Background: a buildable toy car needs an arch over its right rear wheel, pushed into the deck by a child. Datum: car's centreline, front axle, deck top; x left, y rearward, z up.

- Socket on the side step: 10.2 × 1.7 mm at x −37.2, y 46.4, for a plug 10 × 1.5.
- Socket at the rear: 1.7 × 5.6 mm at x −22.25, y 98.5, for a plug 1.5 × 5. Both are 6 mm deep. Crush ribs in them, four in the first and two in the second, bite 0.1 mm into the last 2 mm of each plug and hold it.
- Tyre: 55 mm across, axle at y 87, z −15, from x −30.5 to −50.3.
- A hump on the deck has its side at x −20.3 and is at least 13 mm high there.
- Raised treads on the step end at y 42.
- A spring's collar on the deck, 7.5 mm across and 2.2 mm high, stands at x −23.2, y 47.6.
- Children may squeeze the arch toward the car with 30 N.
- The top should look like a tread plate.
- Make 50,000 a year, at low cost.

One ABS injection moulding with a 1.5 mm wall covers the wheel. Everything above the deck draws straight up, including the studs, which stand vertical instead of square to the curve, so the tool needs no slides.

The arch has a radius of 35.5 mm about a point at y 81, z −11.5. The nearest place to the tyre is the outer lip at the rear, where about 1.7 mm is left. The outer side is open down to a 2.4 mm lip, so the wheel stays visible.

The front runs out into a foot on the step, from y 43, with the 10 × 1.5 mm tab below it. The foot's inner edge, at x −27.2, passes the spring's collar with about 0.25 mm to spare. At the rear a hollow post, 8 mm long and 14.5 mm high, reaches inward to the second socket. Under a squeeze the thin rear tab gives first, and the post then leans on the hump, 1.2 to 1.6 mm away. Whether the tabs survive 30 N has to be tested.

The tread plate carries 28 studs in seven rows.

The model, in build123d:

```python
"""Rear fender right. The origin lies on the deck top at x -27.2, y 81 of the brief's datum; the axes point the same way."""

from math import cos, radians, sin, tan
from build123d import *

WALL = 1.5
DRAFT = 1
RIB_DRAFT = 0.6
LAND = 2.7  # a plug's length without draft
TAB_DEPTH = 5.5
ARCH_X, ARCH_WIDTH = 27.2, 19.8
ARCH_Y, ARCH_Z, ARCH_R = 81, -11.5, 35.5
ARCH_SHOULDER, ARCH_LIP = 2.3, 2.4
STUD_D, STUD_HEIGHT, STUD_FIRST, STUD_PITCH, STUD_STEP = 2.6, 0.6, 4.4, 3.9, 6
TREAD_PLATE_ANGLE = 22.5
ARCH_FOOT_FRONT, ARCH_FOOT_REAR = 43, 48.6
ARCH_TAB_X, ARCH_TAB_Y, ARCH_TAB = 10, 46.4, 10
POST_X, POST_Y, POST_LENGTH, POST_TOP = 21.5, 98.5, 8, 14.5


def drafted(sketch, z0, z1, draft=DRAFT):
    """An outline at height z0, narrowing toward z1."""
    face = sketch.faces()[0]
    face = face if face.normal_at().Z > 0 else Face(Wire([e.reversed() for e in reversed(face.outer_wire().order_edges())]))
    face = face if face.normal_at().Z > 0 else -face
    solid = Solid.extrude_taper(face, (0, 0, abs(z1 - z0)), draft)
    return (solid if z1 > z0 else solid.mirror(Plane.XY)).translate((0, 0, z0))


def oblong(x0, x1, y0, y1, r=0, inset=0):
    with BuildSketch() as outline:
        with Locations(((x0 + x1) / 2, (y0 + y1) / 2)):
            Rectangle(abs(x1 - x0) - 2 * inset, abs(y1 - y0) - 2 * inset)
        if r:
            fillet(outline.vertices(), max(r - inset, 0.4))
    return outline.sketch


def centred(x, y, size, r=0, inset=0):
    return oblong(x - size[0] / 2, x + size[0] / 2, y - size[1] / 2, y + size[1] / 2, r, inset)


def prism(sketch, z0, z1):
    return Solid.extrude(sketch.faces()[0], (0, 0, z1 - z0)).translate((0, 0, z0))


def boss(x, y, d, z0, z1, draft=DRAFT):
    """A round boss or hole, d across at z0 and narrowing toward z1."""
    place = Plane((x, y, z0), z_dir=(0, 0, 1 if z1 > z0 else -1))
    height = abs(z1 - z0)
    if not draft:
        return Solid.make_cylinder(d / 2, height, place)
    return Solid.make_cone(d / 2, d / 2 - height * tan(radians(draft)), height, place)


def across(sketch, half):
    """A side view (y, z) drawn out to both sides."""
    return Solid.extrude((Plane.YZ.offset(-half) * sketch).faces()[0], (2 * half, 0, 0))


def plug(x, y, size, z0, z1, lead=0.4, land=LAND):
    """A round or rectangular plug from its root at z0: a straight land, then draft, and a lead-in at z1."""
    way, length = (1 if z1 > z0 else -1), abs(z1 - z0) - lead
    land = min(land, length)
    stages = [(0, land, 0, 0), (land, length, 0, RIB_DRAFT), (length, length + lead, (length - land) * tan(radians(RIB_DRAFT)), 40)]
    solids = []
    for a, b, inset, draft in [stage for stage in stages if stage[1] > stage[0]]:
        a, b = z0 + way * a, z0 + way * b
        if isinstance(size, tuple):
            solids.append(drafted(centred(x, y, size, inset=inset), a, b, draft) if draft else prism(centred(x, y, size), a, b))
        else:
            solids.append(boss(x, y, size - 2 * inset, a, b, draft))
    return solids[0].fuse(*solids[1:]) if solids[1:] else solids[0]


def polar(r, angle):
    return (r * cos(radians(angle)), r * sin(radians(angle)))


def about_arch(section):
    """A section (x, radius) turned about the arch's axis, which lies under the origin."""
    return Solid.revolve(section.faces()[0], 360, Axis.X).rotate(Axis.X, -90).translate((0, 0, ARCH_Z))


def arch_form(inset):
    """The arch's outside, or with an inset the room in it."""
    r, lean = ARCH_R - inset, 0.75
    with BuildSketch() as section:
        Polygon((inset - lean, 0), (ARCH_WIDTH - inset + lean, 0), (ARCH_WIDTH - inset - 0.25, r), (inset + 0.25, r), align=None)
        top = section.vertices().group_by(Axis.Y)[-1].sort_by(Axis.X)
        fillet(top[1], ARCH_SHOULDER - inset)
        fillet(section.vertices().group_by(Axis.Y)[-1].sort_by(Axis.X)[0], max(1.6 - inset, 0.4))
    return about_arch(section.sketch)


def arch_ring(r, x0=-20, x1=40):
    return Solid.make_cylinder(r, x1 - x0, Plane((x0, 0, ARCH_Z), x_dir=(0, 0, -1), z_dir=(1, 0, 0)))


def arch_post(inset):
    y = POST_Y - ARCH_Y
    return drafted(oblong(POST_X - ARCH_X, WALL - 0.3, y - POST_LENGTH / 2, y + POST_LENGTH / 2, 0.6, inset), -inset, POST_TOP - inset, RIB_DRAFT)


def make_rear_fender_left():
    plate_half = ARCH_R * sin(radians(TREAD_PLATE_ANGLE))
    skin = arch_ring(ARCH_R - 0.6)
    with BuildSketch() as bead_plan:
        with BuildLine():
            FilletPolyline((11, -plate_half - 1.7), (1.9, -plate_half - 2.6), (1.9, -31), radius=3.5)
            offset(amount=0.55)
        make_face()
    foot_front, foot_rear = ARCH_FOOT_FRONT - ARCH_Y, ARCH_FOOT_REAR - ARCH_Y
    with BuildSketch() as foot_side:
        with BuildLine():
            toe = Polyline((foot_rear + 1.2, 5), (foot_rear + 5, 5), (foot_rear + 5, 0), (foot_front - 1, 0), (foot_front - 1, 1.2), (foot_front + 1.5, 1.2))
            TangentArc(toe @ 1, toe @ 0, tangent=(1, 0))
        make_face()
    with BuildPart() as fender:
        add([arch_form(0), arch_post(0), across(foot_side.sketch, 30) & drafted(oblong(0, ARCH_WIDTH + 0.3, foot_front, foot_rear + 6, 1), 0, 8, 6)])
        add([arch_form(WALL), arch_ring(ARCH_R - ARCH_LIP, 8), arch_post(WALL)], mode=Mode.SUBTRACT)
        split(bisect_by=Plane.XY)
        # Tread plate with its studs, and the bead in front of it
        add((prism(oblong(1.9, ARCH_WIDTH - 2, -plate_half, plate_half, 1), 15, 30) & arch_ring(ARCH_R + 0.3)).cut(skin))
        add((prism(bead_plan.sketch, 2, 30) & arch_ring(ARCH_R + 0.45)).cut(skin))
        studs, stud_tops = [], arch_ring(ARCH_R + 0.3 + STUD_HEIGHT)
        for row in range(-3, 4):
            y, z = polar(ARCH_R + 0.3, 90 - row * STUD_STEP)
            studs += [boss(STUD_FIRST + k * STUD_PITCH, y, STUD_D + 0.3, ARCH_Z + z - 0.8, ARCH_Z + z + 1.3, 8) & stud_tops for k in range(4)]
        add(studs)
        # The tabs under the foot and under the post
        add(plug(ARCH_TAB_X, ARCH_TAB_Y - ARCH_Y, (ARCH_TAB, WALL), 0, -TAB_DEPTH, 0.3))
        add(plug(POST_X + WALL / 2 - ARCH_X, POST_Y - ARCH_Y, (WALL, POST_LENGTH - 3), 0, -TAB_DEPTH, 0.3))
    return fender.part


with BuildPart() as fender:
    add(mirror(make_rear_fender_left(), Plane.YZ, mode=Mode.PRIVATE))

result = fender.part
```
